Two air ports on a small gripper must stay closed against dust and swarf during months of storage, until the fittings go in. Depths in mm from the flat port face.
- Port thread G1/8: 9.728 major diameter, 8.8 core, mouth chamfered to 10.2. One port is blind, with 6.5 of full thread.
- In the other port, a moving part lies 7.25 below the face and must not be touched.
- A label's edge lies 6.3 from that port's axis and must stay uncovered.
- Pushed in by thumb and pulled straight out by hand; no turning.
- It must not shed chips into the port or harm the thread.
- No air pressure while fitted.
- Two per gripper, so 6,000 a year.

Soft LDPE wedges in a thread without harming it, and injection moulding gives flange, ribs and recess in one shot.

The shank is 8.5 mm across, so it clears the 8.8 mm core. Six round ribs bring it to 9.35 mm at the flange, and the thread's crests press into them by about 0.2 mm. Six narrow contacts yield more easily than a full ring would, so a thumb can push the plug home. Near their far end the ribs still measure 9.1 mm across, so their last 0.4 mm runs to a point, which starts the plug in the hole. One degree of taper frees it from the mould.

It reaches 6.2 mm deep, 1.05 mm short of the moving part. The 11 mm flange covers the 10.2 mm mouth and stays 0.8 mm clear of the label. A stepped recess, 6.4 mm at its mouth and 5.5 mm at its floor, keeps the shank's wall between about 1.1 and 1.4 mm and lets it flex behind the ribs. The closed end is 1.2 mm thick.

The flange is 4 mm thick, so that finger and thumb can pinch it and pull the plug straight out. It lies flat on the port face, and a rim 1 mm high would leave them only 0.7 mm below its rounded edge, which is no hold. The rim's one degree of taper widens it away from the port, toward the fingers' pull. Its wall is 2.3 mm, stiff enough to pinch; if it sinks a little in the mould, that does no harm. The recess's step lies 2 mm below the port face.

CAD program (FreeCAD, mm):

```python
"""Port plug."""

from math import radians, tan

import FreeCAD as App
import Part
from FreeCAD import Vector

LEAD_IN = 0.4
PLUG_D, PLUG_T, PLUG_EDGE_R = 11, 4, 0.3  # the flange is thick enough for finger and thumb to pinch
PLUG_MOUTH_D, PLUG_STEP_DEPTH, PLUG_FLOOR_D = 6.4, 6, 5.5
PLUG_ROOT_D, PLUG_L, PLUG_FLOOR_T, PLUG_DRAFT = 8.5, 6.2, 1.2, 1  # clears the crests of the G1/8
PLUG_RIBS, PLUG_RIB_D, PLUG_OVER_RIBS = 6, 1.3, 9.35  # the crests bite about 0.2 into these ribs

ORIGIN, AXIS_Z = Vector(0, 0, 0), Vector(0, 0, 1)


def round_piece(points):
    """A round piece about Z, from the (radius, z) corners of its half section."""
    corners = [Vector(r, 0, z) for r, z in points]
    section = Part.Face(Part.makePolygon(corners + corners[:1]))
    return section.revolve(ORIGIN, AXIS_Z, 360)


def rims(part, d):
    """The round edges of that diameter, lowest first."""
    edges = [e for e in part.Edges if isinstance(e.Curve, Part.Circle) and abs(2 * e.Curve.Radius - d) < 1e-4]
    return sorted(edges, key=lambda e: e.CenterOfMass.z)


def plug_recess():
    floor, step, slope = PLUG_FLOOR_T - PLUG_L, PLUG_T - PLUG_STEP_DEPTH, tan(radians(PLUG_DRAFT))
    return round_piece([(0, floor), (PLUG_FLOOR_D / 2, floor), (PLUG_FLOOR_D / 2 + (step - floor) * slope, step),
                        (PLUG_MOUTH_D / 2 - PLUG_STEP_DEPTH * slope, step), (PLUG_MOUTH_D / 2, PLUG_T), (0, PLUG_T)])


taper = PLUG_L * tan(radians(PLUG_DRAFT))
flare = PLUG_T * tan(radians(PLUG_DRAFT))  # the flange widens away from the port
rib = round_piece([(0, -PLUG_L), (PLUG_RIB_D / 2 - taper, LEAD_IN - PLUG_L), (PLUG_RIB_D / 2, 0), (0, 0)])
rib.translate(Vector((PLUG_OVER_RIBS - PLUG_RIB_D) / 2, 0, 0))

plug = round_piece([(0, -PLUG_L), (PLUG_ROOT_D / 2 - taper, -PLUG_L), (PLUG_ROOT_D / 2, 0),
                    (PLUG_D / 2 - flare, 0), (PLUG_D / 2, PLUG_T), (0, PLUG_T)])
plug = plug.cut(plug_recess())
plug = plug.makeFillet(PLUG_EDGE_R, [rims(plug, d)[-1] for d in (PLUG_D, PLUG_FLOOR_D)])
ribs = [rib.rotated(ORIGIN, AXIS_Z, (i + 0.5) * 360 / PLUG_RIBS) for i in range(PLUG_RIBS)]
plug = plug.multiFuse(ribs).removeSplitter()

result = plug
Part.show(result)
```
